At each end of a condenser's two round headers, one part must both close the header and carry that corner of the unit. The header is 20.64 mm in diameter with a 1.6 mm wall, and its outside is clad with brazing filler. Measured from its end face, a steel bracket reaches over the part with two arms 23.25 mm apart inside; each arm has two 5.5 mm holes, 13 mm apart, centred 4.5 mm beyond the end. A screw head needs the space from 16 mm beyond the end, and a side plate's tongue passes 7 mm back from it. Pressure is 5.9 MPa at proof and 8.8 MPa at burst, and a road shock adds 75 N. The header joints are made at 600 °C, which leaves aluminium at 40 MPa yield. 80,000 are needed a year.

Closing and carrying in one piece saves a separate cap. The block is sawn from a 6063 extrusion, 18 x 25 mm with 3 mm corners, and faced to 23 mm, which leaves the bracket 0.25 mm of play.

The header enters a blind socket 4.5 mm deep, with 0.05 mm a side for filler and a small lead-in. The brazed ring seals round the outside of the header, so pressure can act on the header's whole section. At burst pressure the end force is 8.8 x 334 mm² = 2.9 kN, which puts about 11 MPa of shear on the brazed ring.

Two 5.5 mm holes run through the block for M5 bolts. Between each hole and the socket's floor, 1.75 mm of metal remains. Taken as a strip across the whole hole, it sees 5.9 x 5.5² / (2 x 1.75²) = 29 MPa at proof, under the 40 MPa yield. The block ends 13.5 mm beyond the header, clear of the screw head.

The part in FreeCAD (millimetres):

```python
"""Corner block. The origin is its centre, 4.5 mm beyond the header's end face; the header enters from -X."""

from math import radians, tan
import FreeCAD as App
import Part
from FreeCAD import Vector

header_d = 20.637
braze_gap = 0.05  # a side, filled by the melted cladding
lead_slope = tan(radians(30))
corner_l, corner_w, corner_h, corner_r = 18, 25, 23, 3
socket_d, socket_depth, socket_lead = header_d + 2 * braze_gap, 4.5, 0.3
bolt_hole = 5.5
bolt_pitch = 13

profile = Part.makePolygon([
    Vector(0, 0, 0),
    Vector(socket_depth, 0, 0),
    Vector(socket_depth, socket_d / 2, 0),
    Vector(socket_lead / lead_slope, socket_d / 2, 0),
    Vector(0, socket_d / 2 + socket_lead, 0),
    Vector(0, 0, 0),
])
socket = Part.Face(profile).revolve(Vector(0, 0, 0), Vector(1, 0, 0), 360)
socket.translate(Vector(-corner_l / 2, 0, 0))

block = Part.makeBox(
    corner_l, corner_w, corner_h, Vector(-corner_l / 2, -corner_w / 2, -corner_h / 2)
)
upright_edges = [e for e in block.Edges if e.BoundBox.ZLength > corner_h / 2]
block = block.makeFillet(corner_r, upright_edges)

for y in (-bolt_pitch / 2, bolt_pitch / 2):
    block = block.cut(Part.makeCylinder(bolt_hole / 2, corner_h + 2, Vector(0, y, -corner_h / 2 - 1)))

block = block.cut(socket)

result = block
Part.show(result)
```
